A gearmotor drives a small gear train through this pinion. Distances are along the motor's shaft from its mounting face.

- Shaft: 6 mm, 16 long, with a flat over the last 12 mm that leaves 5.5 across.
- Mating gear: 52 teeth, module 0.4, 20 degrees, 5 wide from 5.9 to 10.9 mm, centres 16 mm apart.
- Torque: 1 N m peak in both directions.
- Motor and pinion are pulled out together through a 16 mm hole.
- The pinion must not creep along the shaft, and must come off with hand tools.
- Greased, dry hall; 200 a year.

A 16 mm centre distance leaves 28 teeth for this gear. It is 12 mm across the tips, so it passes the 16 mm hole. The teeth are 5.6 mm wide and overlap the mating gear by 0.3 mm at each end.

At 1 N m the tooth force is 1,000/5.6 = 179 N. That calls for hard teeth, so I use 16MnCr5, hobbed and case-hardened at the toothed end only. The hub stays soft for its thread.

The hub lies beyond the teeth and is 10 mm across, just under the 10.2 mm root circle, so the hob runs clear.

Under the teeth the bore is round and ground, which centres them. In the hub it is D-shaped and takes the torque from the flat. A set screw alone would have to hold 1,000/3 = 333 N by friction. Here an M2 screw on the flat only stops the pinion from creeping.

CAD program (build123d, mm):

```python
"""Motor pinion.

Z runs along the motor's shaft, away from the motor; z = 0 is the toothed end, 5.6 mm from the mounting face.
"""

import math
from build123d import *

def polar(radius, angle, centre=(0, 0)):
    return centre[0] + radius * math.cos(math.radians(angle)), centre[1] + radius * math.sin(math.radians(angle))


FINE_M = 0.4
MOTOR_TEETH = 28
THINNING = 0.035  # off each tooth, for backlash; hobbed, not ground
EDGE = 0.3
SLIP = 0.02
ROOT_R = 0.5
M2 = 2
REAM_STOCK = 0.2
MOTOR_PINION_W, MOTOR_PINION_L, MOTOR_HUB_D, SET_SCREW_Z, D_BORE_DRILL = 5.6, 10.4, 10, 8, 5
MOTOR_PINION_STEPS = [(FINE_M * (MOTOR_TEETH + 2), MOTOR_PINION_W), (MOTOR_HUB_D, MOTOR_PINION_L - MOTOR_PINION_W)]
MOTOR_SHAFT_D = 6
MOTOR_FLAT = 5.5


def rounded(*corners):
    """A polygon through corners (x, y), or (x, y, radius) where it is rounded."""
    with BuildSketch() as face:
        Polygon(*[corner[:2] for corner in corners], align=None)
        for x, y, radius in (corner for corner in corners if len(corner) == 3):
            fillet(face.vertices().sort_by_distance((x, y, 0))[0], radius)
    return face.sketch


def stepped(steps, edge=EDGE, start=0, blended=(), shoulders=None):
    """The outline (radius, z) of a row of steps (diameter, length): outer corners chamfered, the inner ones of the blended steps rounded.

    shoulders gives the far end of a step a chamfer of its own.
    """
    points, z = [], start
    radii = [0, *(d / 2 for d, _ in steps), 0]
    for n, (before, (d, length), after) in enumerate(zip(radii, steps, radii[2:])):
        r, root = d / 2, [ROOT_R] * (n in blended)
        first, last = (min(edge, length / 3, (r - other) * 0.6) for other in (before, after))
        last = (shoulders or {}).get(n, last)
        points += [(r - first, z), (r, z + first)] if first > 0.05 else [(r, z, *root)]
        z += length
        points += [(r, z - last), (r - last, z)] if last > 0.05 else [(r, z, *root)]
    return points


def half_section(outline, bore=0, edge=EDGE):
    """What is revolved about Z: an outline (radius, z) and a chamfered bore."""
    low, high, r = outline[0][1], outline[-1][1], bore / 2
    inside = [(r + edge, high), (r, high - edge), (r, low + edge), (r + edge, low)] if bore and edge else [(r, high), (r, low)]
    with BuildSketch(Plane.XZ) as face:
        add(rounded(*outline, *inside))
    return face.sketch


def tip_d(module, teeth):
    return module * (teeth + 2)


def gear_face(module, teeth, thinning):
    """An involute spur gear with one tooth on +X."""
    pitch = module * teeth / 2
    base, root, tip = pitch * math.cos(math.radians(20)), pitch - 1.25 * module, pitch + module

    def half_tooth(r):
        roll = math.acos(min(base / r, 1))
        involute = math.tan(math.radians(20)) - math.radians(20) - math.tan(roll) + roll
        return math.degrees((math.pi * module / 2 - thinning) / (2 * pitch) + involute)

    foot = max(base, root)
    flank = [foot, (foot + pitch) / 2, pitch, (pitch + tip) / 2, tip]
    edges = []
    for n in range(teeth):
        middle = 360 * n / teeth
        for side in (-1, 1):
            points = [polar(r, middle + side * half_tooth(r)) for r in flank]
            edges.append(Edge.make_spline([Vector(p) for p in points]))
            if foot > root:
                edges.append(Edge.make_line(polar(root, middle + side * half_tooth(foot)), points[0]))
        edges.append(Edge.make_line(*(polar(tip, middle + side * half_tooth(tip)) for side in (-1, 1))))
        edges.append(Edge.make_line(polar(root, middle + half_tooth(foot)), polar(root, middle + 360 / teeth - half_tooth(foot))))
    face = Face(Wire(edges))
    return face if face.normal_at().Z > 0 else -face


def pilot(d):
    """The drill that goes before a reamer."""
    return round(d - REAM_STOCK, 1)


def drill_point(d):
    return d / 2 / math.tan(math.radians(59))


def blind_hole(d, depth, drill, beyond):
    """A tapped or reamed hole that ends in its drill's point."""
    Hole(d / 2, depth)
    Hole(drill / 2, depth + beyond)
    with Locations((0, 0, -depth - beyond - drill_point(drill))):
        Cone(0, drill / 2, drill_point(drill), align=(Align.CENTER, Align.CENTER, Align.MIN), mode=Mode.SUBTRACT)


def down(z, *points):
    return Locations(*[Location((*point, z), (180, 0, 0)) for point in points])


def radial(radius, z, angle=0):
    """A place on a hub that looks away from Z."""
    return Locations(Rot(0, 0, angle) * Location((radius, 0, z), (0, 90, 0)))


def d_bore():
    """In the pinion's hub: it takes the torque from the flat of the motor's shaft."""
    with BuildSketch() as face:
        Circle(MOTOR_SHAFT_D / 2)
        with Locations((MOTOR_FLAT + SLIP, 0)):
            Rectangle(MOTOR_SHAFT_D, MOTOR_SHAFT_D, mode=Mode.SUBTRACT)
    return face.sketch


with BuildPart() as pinion:
    revolve(half_section(stepped(MOTOR_PINION_STEPS), D_BORE_DRILL, (MOTOR_SHAFT_D - D_BORE_DRILL) / 2 + EDGE), Axis.Z)
    with down(0, (0, 0)):  # round under the teeth, which it centres
        blind_hole(MOTOR_SHAFT_D, MOTOR_PINION_W, pilot(MOTOR_SHAFT_D), 0)
    with BuildSketch(Plane.XY.offset(MOTOR_PINION_W)):
        add(d_bore())
    extrude(amount=MOTOR_PINION_L, mode=Mode.SUBTRACT)
    with BuildSketch():
        Circle(tip_d(FINE_M, MOTOR_TEETH))
        add(gear_face(FINE_M, MOTOR_TEETH, THINNING), mode=Mode.SUBTRACT)
    extrude(amount=MOTOR_PINION_W, mode=Mode.SUBTRACT)
    with radial(MOTOR_HUB_D / 2, SET_SCREW_Z):
        Hole(M2 / 2, MOTOR_HUB_D / 2)

result = pinion.part
```
